- A 3.0 mm two-core cord joins a toy dog to its hand control. The same relief holds it where it enters each housing: two per toy, 200,000 a year.
- Each housing wall is 1.6 mm thick and has a 5.5 mm round hole, half in each of two shells that close on the relief from the sides.
- Datum: the wall's outer face, on the cord's axis.
- Children tug the cord and lift the toy by it: 50 N along the cord, which must not reach the soldered leads inside. The cord also gets bent sharply at the wall.
- Inside, the two cores leave straight along the axis.
- The toy is used indoors, and the relief is in reach of small hands.

The split hole means nothing has to be threaded through: the relief can be moulded round the cord first and then laid in. A soft TPE does this, and bends with the cord where the sleeve is thin enough.

- The neck is 6.0 mm in a 5.5 mm hole, so the closing shells squeeze it on to the cord. It is 2.3 mm long on a 1.6 mm wall, which lets it drop in easily.
- Inside, a 10 mm flange, 2.4 thick, takes the tug. Round the hole it shears at 50/(π × 5.5 × 2.4) = 1.2 MPa. The grip of TPE on the cord still needs a pull test.
- Outside, a 9 mm sleeve spreads the bend. It tapers evenly from 10 mm at the wall to 4.5 mm at the tip. With materials about equally stiff, the tip is (4.5/3)⁴ = 5 times as stiff as the cord, so the sleeve's thin end bends too. A sleeve still 9.2 mm thick near its tip would be (9.2/3)⁴ = 88 times as stiff, and would only move the sharp bend from the wall to the tip.
- Eight flutes make the sleeve more supple, but only by about a fifth at the wall, and they run out 2.3 mm from it, so they don't replace the taper.

The mould parts through the axis, so the cord can be laid into it before each shot.

The part in FreeCAD (millimetres):

```python
"""Strain relief. Moulded round the cord; Z points along it, from the shoulder."""

import FreeCAD as App
import Part
from FreeCAD import Vector

WALL = 1.6
CORD_D = 3
# The sleeve tapers to a thin tip, which bends with the cord
RELIEF_D, RELIEF_TIP, RELIEF_LENGTH, RELIEF_NECK, RELIEF_FLANGE, RELIEF_FLUTES = 10, 4.5, 9, 6, (10, 2.4), 8

RELIEF_GROOVE = WALL + 0.7

flange, thick = RELIEF_FLANGE
bottom = -RELIEF_GROOVE - thick

sleeve = Part.makeCone(RELIEF_D / 2, RELIEF_TIP / 2, RELIEF_LENGTH)
neck = Part.makeCylinder(RELIEF_NECK / 2, RELIEF_GROOVE, Vector(0, 0, -RELIEF_GROOVE))
foot = Part.makeCylinder(flange / 2, thick, Vector(0, 0, bottom))
relief = sleeve.multiFuse([neck, foot]).removeSplitter()

bore = Part.makeCylinder(CORD_D / 2, RELIEF_LENGTH - bottom + 2, Vector(0, 0, bottom - 1))
relief = relief.cut(bore)

flute = Part.makeCylinder(1.7, RELIEF_LENGTH, Vector(RELIEF_D / 2 + 1, 0, 0))
for i in range(RELIEF_FLUTES):
    angle = (180 + 360 * i) / RELIEF_FLUTES
    relief = relief.cut(flute.rotated(Vector(0, 0, 0), Vector(0, 0, 1), angle))

result = relief
Part.show(result)
```
